The nut turns in place and drives a plunger rod through a cartridge gun's gearbox. The rod is steel, Tr10 x 2 left-hand, with flats 7 mm apart. Distances run back from the gearbox's front face. A bush with a 14 mm bore holds the front, from 1.2 to 9.2 mm. A gear wheel drives it at 9.5 to 12.5 mm, through a hexagon hole 15 mm across flats. The shaft washer of a 51102 thrust bearing, 15 mm bore and 21.5 mm ball circle, has its front face at 15 mm. A guide with a 13.5 mm bore holds the tail from 20.8 mm to its floor at 25 mm. Nothing may reach further than 3 mm ahead of the face. The rod's thrust is 2.94 kN at work and 5.6 kN in a stall, with 5 Nm of torque; at the return stop 3 kN pulls the other way. It runs greased, in short runs. Yearly number: 20,000.

Thread wear decides the material. The rod's flats leave only about 57% of the flank, so 12 turns bear on some 200 mm²: 15 MPa at work and 28 MPa in a stall. Phosphor bronze runs well on a greased steel rod at that, for short runs. The nut uses nearly all the room, 26.5 mm or about 2.6 rod diameters.

It is turned from bar, with both journals in one chucking so that they run true: 13.9 mm in the bush and 13.35 mm in the guide. The thread starts in 10.8 mm countersinks, which leave no feather edge.

A collar 23 mm across and 2.5 mm thick takes the thrust. It backs the bearing's washer past the 21.5 mm ball circle, so that the washer isn't bent. The washer is pressed on a 15.01 mm seat. In front of the collar, a milled hexagon, 14.95 mm across flats, carries the wheel. On the return, the collar pushes on the wheel's face.

CAD program (FreeCAD, mm):

```python
"""Drive nut. Carries the wheel on a hexagon and the thrust on a collar"""

import math

import FreeCAD as App
import Part
from FreeCAD import Vector

GEAR_Z = 9.5
WHEEL_WEB = 3
BEARING_Z, SHOULDER_D = 15, 23
LEAD = 2
FLANK = 15
THREAD_TIP = 0.65
NUT_MINOR, NUT_MAJOR, NUT_FRONT, NUT_REAR = 8, 10.5, -2, 24.5
NUT_NOSE_D, NUT_SEAT_D, NUT_TAIL_D, NUT_TAIL_Z = 13.9, 15.01, 13.35, 20
NUT_AF, NUT_CORNERS_D, NUT_LEAD_IN = 14.95, 17, 0.5
NUT_MOUTH = 10.8  # countersinks, so that the thread ends in no feather edge
SOCKET_L = 4
HEAD_WASHER = (4.3, 12, 1.6)
HEAD_Z = -206  # rear face of the plunger head, which sits on the rod's front end
ROD_Z = HEAD_Z - SOCKET_L + HEAD_WASHER[2]


def post(z, d, length):
    """A round boss that runs rearward from z."""
    return Part.makeCylinder(d / 2, length, Vector(0, 0, z))


def chamfer_end(solid, z, size):
    """Chamfers the edges that lie at height z."""
    edges = [e for e in solid.Edges if all(abs(v.Z - z) < 1e-6 for v in e.Vertexes)]
    return solid.makeChamfer(size, edges)


def thread_groove(floor_r, mouth_r, width, turns):
    """A left-handed trapezoidal groove, which starts on +X at z = 0."""
    mouth = width / 2 + abs(mouth_r - floor_r) * math.tan(math.radians(FLANK))
    helix = Part.makeLongHelix(LEAD, turns * LEAD, floor_r, 0, True)
    profile = Part.makePolygon([
        Vector(floor_r, 0, width / 2),
        Vector(mouth_r, 0, mouth),
        Vector(mouth_r, 0, -mouth),
        Vector(floor_r, 0, -width / 2),
        Vector(floor_r, 0, width / 2),
    ])
    return Part.Wire(helix).makePipeShell([profile], True, True)


first = NUT_FRONT - LEAD - (NUT_FRONT - ROD_Z - 0.75 * LEAD) % LEAD  # in step with the rod
turns = int((NUT_REAR - first) / LEAD) + 2
groove = thread_groove(NUT_MAJOR / 2, NUT_MINOR / 2 - 0.2, THREAD_TIP, turns)
groove.Placement = App.Placement(Vector(0, 0, first), App.Rotation(Vector(0, 0, 1), -99))

corner_r = NUT_AF / 2 / math.cos(math.radians(30))
corners = [
    Vector(
        corner_r * math.cos(math.radians(60 * i)),
        corner_r * math.sin(math.radians(60 * i)),
        GEAR_Z,
    )
    for i in range(6)
]
hexagon = Part.Face(Part.makePolygon(corners + corners[:1])).extrude(Vector(0, 0, WHEEL_WEB))
nose = chamfer_end(post(NUT_FRONT, NUT_NOSE_D, GEAR_Z - NUT_FRONT), NUT_FRONT, 0.4)
shoulder = post(GEAR_Z + WHEEL_WEB, SHOULDER_D, BEARING_Z - GEAR_Z - WHEEL_WEB)
seat = chamfer_end(post(BEARING_Z, NUT_SEAT_D, NUT_TAIL_Z - BEARING_Z), NUT_TAIL_Z, 0.4)
tail = chamfer_end(post(NUT_TAIL_Z, NUT_TAIL_D, NUT_REAR - NUT_TAIL_Z), NUT_REAR, 0.4)

nut = chamfer_end(post(GEAR_Z, NUT_CORNERS_D, WHEEL_WEB), GEAR_Z, NUT_LEAD_IN)
nut = nut.common(hexagon).multiFuse([nose, shoulder, seat, tail])
nut = nut.cut(post(NUT_FRONT, NUT_MINOR, NUT_REAR - NUT_FRONT)).removeSplitter()
bore_edges = [
    e
    for e in nut.Edges
    if isinstance(e.Curve, Part.Circle) and abs(e.Curve.Radius - NUT_MINOR / 2) < 1e-6
]
nut = nut.makeChamfer((NUT_MOUTH - NUT_MINOR) / 2, bore_edges)

result = nut.cut(groove)
Part.show(result)
```
